The video antenna of our racing quadcopter screws onto a socket at the tail, and this piece holds that socket.

Two round posts, 5 mm in diameter and 20 mm high, stand between a deck and a top plate, 25 mm apart across the aircraft. Measure from the top plate's underside, midway between the posts. The socket points aft with its axis 6 mm down. It has a 6.35 mm thread, a hexagon 8 mm across flats and 2 mm thick at its front end, and a 10 mm lock washer and nut behind. Two thick battery leads pass between the posts below, so the lowest 7.5 mm there stays free.

Pilots screw the antenna on and off by hand, at about 0.3 N m. A crash adds 2 N. 200 a year, fitted before the top plate goes on.

The holder bridges two posts and must stop the socket turning. It is printed in nylon powder, which needs no tool for 200 a year and adds no metal near the antenna.

A sleeve runs the full 20 mm of each post, so deck and top plate shut it in and it needs no screw. Each bore is reamed to 4.94 mm on a 5 mm land at both ends, for a press on the 5 mm post, and relieved to 5.5 mm between.

The bridge is 12 mm high and hangs from the top, which leaves 8 mm for the leads. That height also gives the 10 mm washer 1 mm of margin above and below.

A hexagonal pocket, 8.3 mm across flats and 2 mm deep, takes the hand torque from the socket. Behind it a 2.5 mm web with a 6.6 mm hole is clamped by the nut.

The model, in CadQuery:

```python
"""Antenna holder. A bridge on two sleeves, which are pressed onto the rear deck standoffs and shut in by the top plate."""

import math

import cadquery as cq

SIDES = (-1, 1)
SLEEVE_BORE, SLEEVE_LAND, SLEEVE_RELIEF = 4.94, 5, 5.5   # nylon sleeves are pressed onto their standoffs, on a reamed land at each end
DECK_STANDOFF_L = 20
DECK_STANDOFF_Y = 12.5
SLEEVE_R = 4.2
HOLDER_L, HOLDER_H, HOLDER_POCKET_AF = 4.5, 12, 8.3   # the pocket keys the socket's hexagon
SMA_HOLE = 6.6
SMA_FLANGE = 2

posts = [(0, side * DECK_STANDOFF_Y) for side in SIDES]
sleeves = cq.Workplane("XY").pushPoints(posts).circle(SLEEVE_R).extrude(-DECK_STANDOFF_L)
bores = cq.Workplane("XY").pushPoints(posts).circle(SLEEVE_BORE / 2).extrude(-DECK_STANDOFF_L)
reliefs = (
    cq.Workplane("XY", origin=(0, 0, -SLEEVE_LAND))
    .pushPoints(posts)
    .circle(SLEEVE_RELIEF / 2)
    .extrude(-(DECK_STANDOFF_L - 2 * SLEEVE_LAND))
)

socket = cq.Workplane("YZ", origin=(-HOLDER_L / 2, 0, -HOLDER_H / 2))
sma_hole = socket.circle(SMA_HOLE / 2).extrude(HOLDER_L)
pocket = socket.polygon(6, HOLDER_POCKET_AF / math.cos(math.pi / 6)).extrude(SMA_FLANGE)

holder = (
    cq.Workplane("XY")
    .rect(HOLDER_L, 2 * DECK_STANDOFF_Y)
    .extrude(-HOLDER_H)
    .union(sleeves)
    .cut(bores)
    .cut(reliefs)
    .cut(sma_hole)
    .cut(pocket)
)

result = holder
```
